At the tip of a camera crane, this shaft carries the head and turns it level. A rope pulls a lever on one end; the head's arm sits in the middle. Distances are from the boom's centre, positive toward the lever.

- Bearings: 20 mm bore, outer faces at ±66 mm, already in place when the shaft slides in from the lever's side.
- Lever: 6 mm steel plate, 78 to 84 mm, permanently fixed, with a 38 mm round boss.
- Loose spacer ring on the shaft, 66 to 78 mm, between bearing and lever.
- Spring washer at the other end, outer face at −68 mm, held by an M8 end screw.
- Head's arm: two M8 screws across the shaft at ±15 mm, threaded into it.
- An M8 bolt from the lever's tab threads across the shaft at 104 mm.
- Loads: 128 N m of torque from lever to arm, and 3.2 kN of rope pull at 71.5 mm.
- 40 a year, for indoor use.

Torque and cross holes meet at the same place. A plain 20 mm shaft would see 81 MPa of shear from 128 N m. Through an 8 mm threaded hole it rises to about 135 MPa, before the hole's own stress peak. Since the bearings fix the diameter, strength has to come from the steel, so I choose 42CrMo4. Its drawback is that it must be preheated before the lever is welded on.

It is turned against the tailstock. The main length is 19.97 mm, which slides through the bearings, and ends at −68 mm with an M8 thread 18 mm deep.

Beyond the lever the diameter steps up to 28 mm, a shoulder for the plate to seat on, and then to 36 mm. The 6 mm wide neck leaves room for the weld. The 36 mm head gives the bolt at 104 mm a long thread.

The part in build123d (millimetres):

```python
"""Nose shaft."""

from build123d import *

PIN_D = 20  # the bearings' bore
YOKE_IN = 78
HUB_OUT = 66
NOSE_PIN_X = 15
LEVER_T = 6
NOSE_HEAD_D = 36
NOSE_HEAD_H = 28
KEEPER_X = 104
WAVE_H = 2  # a wave washer preloads the nose's bearings
PITCH = {2: 0.4, 3: 0.5, 4: 0.7, 5: 0.8, 6: 1, 8: 1.25, 10: 1.5, 12: 1.75}
X, Y, Z = Vector(1, 0, 0), Vector(0, 1, 0), Vector(0, 0, 1)
UP = (Align.CENTER, Align.CENTER, Align.MIN)
SIDES = (-1, 1)


def seat(spot=(0, 0, 0), up=Z, across=None):
    """A place whose z points along up, and whose x points along across."""
    up = Vector(up).normalized()
    return Plane(origin=spot, x_dir=across or (Y if abs(up.X) > 0.9 else X - up * up.X), z_dir=up).location


def bosses(d, spots, way, length, mode=Mode.ADD):
    with Locations(*[seat(spot, way) for spot in spots]):
        Cylinder(d / 2, length, align=UP, mode=mode)


def holes(d, spots, way, depth):
    bosses(d, spots, way, depth, Mode.SUBTRACT)


def tapped(d, spots, way, depth):
    """Blind threads, with the core hole running on for the tap's lead."""
    holes(d, spots, way, depth)
    holes(round(d - PITCH[d] + 0.01, 1), spots, way, depth + 3 * PITCH[d])


def half_section(*corners):
    """The outline of a turned piece about z. A corner is (diameter, z) or (diameter, z, chamfer)."""
    spots, points = [Vector(c[0] / 2, c[1]) for c in corners], []
    for k, (corner, spot) in enumerate(zip(corners, spots)):
        near = (spots[k - 1], spots[(k + 1) % len(spots)])
        points += [spot + (other - spot).normalized() * corner[2] for other in near] if len(corner) > 2 else [spot]
    with BuildSketch(Plane.XZ) as section:
        Polygon(*points, align=None)
    return section.sketch


SHAFT_D = PIN_D - 0.03  # slides through the bearings and the arm

head, end = YOKE_IN + LEVER_T, -HUB_OUT - WAVE_H
with BuildPart() as shaft:
    revolve(half_section((0, end), (SHAFT_D, end, 1), (SHAFT_D, head), (NOSE_HEAD_D - 8, head), (NOSE_HEAD_D - 8, head + 6), (NOSE_HEAD_D, head + 6, 1), (NOSE_HEAD_D, head + NOSE_HEAD_H, 3), (0, head + NOSE_HEAD_H)), Axis.Z)
    tapped(8, [(0, 0, end)], Z, 18)
    holes(8, [(0, PIN_D / 2, side * NOSE_PIN_X) for side in SIDES], -Y, PIN_D)
    holes(8, [(0, NOSE_HEAD_D / 2, KEEPER_X)], -Y, NOSE_HEAD_D)

result = shaft.part
```
